- Foremost part of a driverless tractor: it must touch an obstacle before anything else does. One per tractor, 40 a year.
- Datum: the apron's foremost point on the centreline; x aft, y sideways, mm.
- Apron: front radius 860, sides at y ±480 back to x 249, lower edge 119 above ground. The frame's skirts behind it end at 100.
- Threaded lugs inside the apron, M12 from below: (35.5, 0) and (107, ±335).
- To be covered: a scanner cage that reaches 160 ahead of the datum, and corner guards out to y ±598.
- Carries a bonded rubber safety edge, 22 high and 28 deep, along the front, and a screwed aluminium strip, 178 long, on each flank.
- A scanner's hanger is screwed on from below with M6 at (35.5, ±36).
- An M4 button screw, 8 long, goes into the edge of each side at x 199, halfway up the plate.
- Load: the tractor's own push, 4,500 N, against a wall.

The safety edge needs a continuous face about 20 mm high along a gentle curve. A bent sheet would need a flange rolled to that curve. A flat plate of 19.05 mm S235 offers its cut edge instead, and it fills the height between apron and skirt line exactly.

The front is one arc of 935 mm radius. It leads the apron by 213 mm, so with its rubber it stands 81 mm ahead of the scanner cage. At the corners the rubber reaches y 602, just outside the guards.

Behind, the plate laps under the apron, by 65 mm at the sides and 54 on the centreline. Three M12 screws hold it, in 15 mm holes that take up the welded lugs' scatter. Friction carries the push: three screws at about 20 kN and 0.15 give 9 kN against 4.5. The flanks are drilled and tapped M4 in the plate's edge for the strips, and the lap is tapped M6 for the hanger.

CAD program (FreeCAD, mm):

```python
"""Bumper. x = 0 lies 159 behind the apron's foremost point, and z = 0 is the plate's underside."""

import math
import FreeCAD as App
import Part
from FreeCAD import Vector


def polar(radius, degrees, centre=(0, 0)):
    return (centre[0] + radius * math.cos(math.radians(degrees)), centre[1] + radius * math.sin(math.radians(degrees)))


PLATE = 9.53
HEAVY = 19.05
CLEAR = {3: 3.4, 4: 4.5, 5: 5.5, 6: 6.6, 8: 9, 10: 11, 12: 13.5, 16: 17.5}  # clearance holes of metric screws
SIDES = (-1, 1)
HALF, CORNER = 480, 40
POST_Y = HALF - CORNER
FRONT_X = 9
NOSE_R = 880
NOSE_ANGLE = math.degrees(math.asin(POST_Y / (NOSE_R - CORNER)))  # half of what the apron's front arc spans
APRON_END = 90
APRON_R = 860
BUMPER_TIP = -372
BUMPER_R = 935
BUMPER_Y = 585
BUMPER_BOLTS, BUMPER_LAP = (-24, 0, 24), 65  # degrees round the apron, and how far the plate reaches under its sides (54 on the centreline)
EDGE_SCREWS = (35, 145)
EDGE_THREAD = 8
CORNER_SCREW = 40  # x of the screw in each side of the bumper
LOW_HANGER_SCREW = 36


def outline(corners):
    """A face through corners (x, y, radius)."""
    points, runs = [Vector(x, y, 0) for x, y, _ in corners], []
    for k, (_, _, radius) in enumerate(corners):
        here = points[k]
        back = (points[k - 1] - here).normalize()
        ahead = (points[(k + 1) % len(points)] - here).normalize()
        half = back.getAngle(ahead) / 2
        leg = radius / math.tan(half)
        middle = here + (back + ahead).normalize() * (radius / math.sin(half) - radius)
        runs.append((here + back * leg, middle, here + ahead * leg))
    edges = []
    for before, run in zip(runs[-1:] + runs, runs):
        if (run[0] - before[2]).Length > 1e-6:
            edges.append(Part.LineSegment(before[2], run[0]).toShape())
        if (run[2] - run[0]).Length > 1e-6:
            edges.append(Part.Arc(*run).toShape())
    return Part.Face(Part.Wire(edges))


def beside(corners, by):
    """The run of corners that lies so far to the left of an open run."""
    points = [Vector(x, y, 0) for x, y in corners]
    ways = [(b - a).normalize() for a, b in zip(points, points[1:])]
    moved = []
    for point, a, b in zip(points, ways[:1] + ways, ways + ways[-1:]):
        point = point + Vector(-a.y - b.y, a.x + b.x, 0) * (by / (1 + a.dot(b)))
        moved.append((point.x, point.y))
    return moved


def holes(points, d):
    """Round holes through the plate."""
    return [Part.makeCylinder(d / 2, HEAVY, Vector(x, y, 0)) for x, y in points]


def apron_line():
    x = FRONT_X - CORNER * math.tan(math.radians(45 - NOSE_ANGLE / 2))
    return [(APRON_END, HALF), (x, HALF), (x - HALF * math.tan(math.radians(NOSE_ANGLE)), 0), (x, -HALF), (APRON_END, -HALF)]


APRON_CENTRE = (apron_line()[2][0] + APRON_R / math.cos(math.radians(NOSE_ANGLE)), 0)


def bumper_bolts():
    return [polar(APRON_R - PLATE - 26, 180 + a, APRON_CENTRE) for a in BUMPER_BOLTS]


BUMPER_CENTRE = (BUMPER_TIP + BUMPER_R, 0)
BUMPER_ANGLE = math.degrees(math.asin(BUMPER_Y / BUMPER_R))
BUMPER_END, BUMPER_ROOT = Vector(*polar(BUMPER_R, 180 - BUMPER_ANGLE, BUMPER_CENTRE), 0), Vector(apron_line()[1][0], HALF, 0)  # of its right flank


def on_flank(side, x):
    """A point on a flank of the bumper, x aft of its front end and at half its thickness, and the way out of it."""
    along = (BUMPER_ROOT - BUMPER_END).normalize()
    point = BUMPER_END + along * x
    return Vector(point.x, side * point.y, HEAVY / 2), Vector(-along.y, side * along.x, 0)


def edge_screws():
    return [on_flank(side, x) for side in SIDES for x in EDGE_SCREWS]


def hanger_screws():
    return [(bumper_bolts()[1][0], s * LOW_HANGER_SCREW) for s in SIDES]


def corner_screws():
    return [(Vector(CORNER_SCREW, side * HALF, HEAVY / 2), Vector(0, side, 0)) for side in SIDES]


def bumper_blank():
    left_end = Vector(BUMPER_END.x, -BUMPER_END.y, 0)
    rim = Part.Arc(BUMPER_END, Vector(BUMPER_TIP, 0, 0), left_end).toShape()
    back = Part.makePolygon([
        left_end,
        Vector(BUMPER_ROOT.x, -HALF, 0),
        Vector(APRON_END - 1, -HALF, 0),
        Vector(APRON_END - 1, HALF, 0),
        BUMPER_ROOT,
        BUMPER_END,
    ])
    plate = Part.Face(Part.Wire([rim] + back.Edges)).extrude(Vector(0, 0, HEAVY))
    radii = (0, 15, APRON_R - 2 * BUMPER_LAP, 15, 0)
    opening = outline([(x, y, r) for (x, y), r in zip(beside(apron_line(), BUMPER_LAP), radii)])
    cuts = [opening.extrude(Vector(0, 0, HEAVY))]
    cuts += holes(bumper_bolts(), CLEAR[12] + 1.5)
    cuts += holes(hanger_screws(), 6)
    return plate.cut(cuts)


screws = [Part.makeCylinder(2, EDGE_THREAD + 2, point, -out) for point, out in edge_screws() + corner_screws()]
bumper = bumper_blank().cut(screws)

result = bumper
Part.show(result)
```
